When the lid of our PCR instrument closes, two pins under its scanning head drop into two sockets beside the sample block. That centres the optics on the wells and locks the lid. Please design the socket.

It stands on a 2 mm steel plate, over a reamed 6 mm hole that is open to a screw from below. Heights are from the plate's top. The stainless pin is 6.7 mm in diameter and 14 mm long, and its last 3 mm taper to 4 mm. It may have 0.15 mm of play to each side. With no samples loaded, the head rests on the sockets with its underside at 31.5 mm, pressed by 120 N over the two.

The lid's motor can push sideways with 79 N. The plastic deck round the socket has a 12.4 mm hole and ends at 31 mm. Spills, and 70% ethanol from wiping, must not run through to the electronics below. Quantity: 3,000 a year.

A round part with one accurate bore is a turning job. Brass C360 cuts cleanly, resists water and ethanol, and does not gall against a stainless pin.

The bore is 7.0 mm, which gives the 6.7 mm pin its 0.15 mm to each side. A chamfer opens the mouth to 9 mm, so the pin's 4 mm tip still enters when it is 2.5 mm off centre. The bore is 15 mm deep, 1 mm more than the pin can reach.

The bore is blind. Below it, 7 mm of solid brass separates it from the M4 thread in the foot, so a spill cannot pass through. The top stands 0.5 mm above the deck.

A 5.98 mm spigot, 1.7 mm long, locates the socket in the reamed hole without reaching through the plate. The body is 12 mm across. A 79 N push near the mouth gives 79 x 30.5 = 2.4 N m, and the screw needs only 2,400 / 6 = 400 N to hold the shoulder down.

The part in CadQuery (millimetres):

```python
"""Socket."""

import cadquery as cq

SOCKET_TOP = 177
SHEET = 2
PLATE_Z = 143.5
PLATE_TOP = PLATE_Z + SHEET
SOCKET_D = 12
SOCKET_BORE = 7
SOCKET_SPIGOT = (6, SHEET - 0.3)


def turned(*outline):
    """A body of revolution about z from its (diameter, z) corners."""
    return (
        cq.Workplane("XZ")
        .polyline([(d / 2, z) for d, z in outline])
        .close()
        .revolve(360, (0, 0, 0), (0, 1, 0))
    )


SOCKET_L = SOCKET_TOP - PLATE_TOP
SOCKET_OUTLINE = [(SOCKET_D, 0), (SOCKET_D, SOCKET_L - 0.5), (SOCKET_D - 1, SOCKET_L)]


def spigot(d, length):
    return [(d - 0.42, -length), (d - 0.02, 0.2 - length), (d - 0.02, 0)]


socket = turned(
    (4, -SOCKET_SPIGOT[1]),
    *spigot(*SOCKET_SPIGOT),
    *SOCKET_OUTLINE,
    (SOCKET_BORE + 2, SOCKET_L),
    (SOCKET_BORE, SOCKET_L - 1),
    (SOCKET_BORE, SOCKET_L - 15),
    (0, SOCKET_L - 15),
    (0, 9.5),
    (4, 9.5),
)

result = socket
```
